An electric prosthetic hand turns at the wrist on a part that stays fixed in the forearm socket, by the socket's M12 x 1.5 thread. Measured from the hand's collar face toward the socket: the collar has a 14 mm bore from -5.2 to 0, with an acetal washer, 20 x 1 mm, on either side. Beyond the inner washer come a 1 mm steel washer that must not turn, a disc spring (10.2 mm bore, 1 mm high as fitted) and a nut 5 mm high that sets 660 N; screw heads limit the room at -13.8 mm. A slip ring and a plug socket, both of 6.46 mm diameter and 21 mm long together, go through the middle. The hand lifts 2 kg at up to 143 mm from the socket and is turned by hand, daily; 600 a year.

Everything here lies on one axis, so the piece is turned, from free-cutting brass. Brass slides well in the aluminium collar and doesn't rust in a damp glove.

The journal is 13.97 mm. Inside it follows an M10 x 1 thread for the nut, with two flats 9 mm apart that keep the steel washer from turning. The fine pitch lets the nut set the spring closely. That end stops at -13.2 mm, clear of the screw heads.

On the socket's side a hexagon, 21 mm across flats and 4.5 mm thick, backs the outer washer and takes a spanner. Then comes the M12 x 1.5 stud, 8 mm long, with a relief of 9.7 mm behind its thread.

A 6.5 mm bore runs right through for slip ring and socket. The relief is thus the weakest section: 20 N x 143 mm = 2.9 N m on 71 mm³ gives 40 MPa. In the M10 thread the spring's 660 N give about 24 MPa.

The model, in FreeCAD:

```python
"""Wrist spindle."""

import math

import FreeCAD as App
import Part
from FreeCAD import Vector

RUN = 0.03
LEAD_IN = 0.3
END_X = 30
BARREL_L = 12
COLLAR_X = END_X + BARREL_L
COLLAR_L = 6
COLLAR_RECESS = 0.8
JOURNAL_D = 14
THRUST_T = 1
KEYED_T = 1
WRIST_SPRING = 20, 10.2, 0.8, 1  # outside, bore, thickness, fitted height
SPINDLE_THREAD = 10
SPINDLE_FLATS = 9
SPINDLE_NUT = (13, 5)
SPINDLE_BORE = 6.5
KEYED_X = COLLAR_X + COLLAR_RECESS - THRUST_T - KEYED_T
SPINDLE_X = KEYED_X - WRIST_SPRING[3] - SPINDLE_NUT[1]
JOURNAL_X = KEYED_X + KEYED_T + 0.4
HEX_X, HEX_L, HEX_AF, HEX_D = COLLAR_X + COLLAR_L + THRUST_T, 4.5, 21, 24
STUD_D = 12
STUD_L = 8
STUD_RELIEF = (9.7, 2.5)
STUD_END_X = HEX_X + HEX_L + STUD_L

ORIGIN, AXIS = Vector(0, 0, 0), Vector(0, 0, 1)


def half_section(*corners):
    """A turned piece's half section in the XZ plane, from corners (diameter, z) or (diameter, z, chamfer)."""
    points = []
    for before, here, after in zip(corners[-1:] + corners[:-1], corners, corners[1:] + corners[:1]):
        at = Vector(here[0] / 2, 0, here[1])
        if len(here) > 2:
            points += [at + (Vector(c[0] / 2, 0, c[1]) - at).normalize() * here[2] for c in (before, after)]
        else:
            points.append(at)
    return Part.Face(Part.makePolygon(points + points[:1]))


def spindle_sections():
    """Thread, body and bore. z runs toward the socket; the collar's face, the brief's zero, lies at z = 48."""
    journal, stud = JOURNAL_D - RUN, HEX_X + HEX_L
    neck = stud + STUD_RELIEF[1]
    mouth = SPINDLE_BORE + 2 * LEAD_IN
    thread = half_section((0, SPINDLE_X), (SPINDLE_THREAD, SPINDLE_X, 0.5), (SPINDLE_THREAD, JOURNAL_X), (0, JOURNAL_X))
    body = half_section((0, JOURNAL_X), (journal, JOURNAL_X, LEAD_IN), (journal, HEX_X), (HEX_D, HEX_X, 0.5),
                        (HEX_D, stud, 1), (STUD_RELIEF[0], stud), (STUD_RELIEF[0], neck), (STUD_D, neck),
                        (STUD_D, STUD_END_X, 1), (0, STUD_END_X))
    bore = half_section((0, SPINDLE_X), (mouth, SPINDLE_X), (SPINDLE_BORE, SPINDLE_X + LEAD_IN),
                        (SPINDLE_BORE, STUD_END_X - LEAD_IN), (mouth, STUD_END_X), (0, STUD_END_X))
    return thread, body, bore


def spindle_hexagon():
    radius = HEX_AF / 2 / math.cos(math.pi / 6)
    corners = [Vector(radius * math.cos(i * math.pi / 3), radius * math.sin(i * math.pi / 3), 0) for i in range(6)]
    return Part.Face(Part.makePolygon(corners + corners[:1]))


thread, body, bore = [section.revolve(ORIGIN, AXIS, 360) for section in spindle_sections()]

# the body's seam lies on a flat of the hexagon, the thread's on a flat of the thread
body = body.rotated(ORIGIN, AXIS, 90)
body = body.common(spindle_hexagon().extrude(Vector(0, 0, STUD_END_X + 1)))
flats = Part.makeBox(SPINDLE_FLATS, 2 * JOURNAL_D, STUD_END_X, Vector(-SPINDLE_FLATS / 2, -JOURNAL_D, 0))
thread = thread.common(flats)

result = body.fuse(thread).cut(bore)
Part.show(result)
```
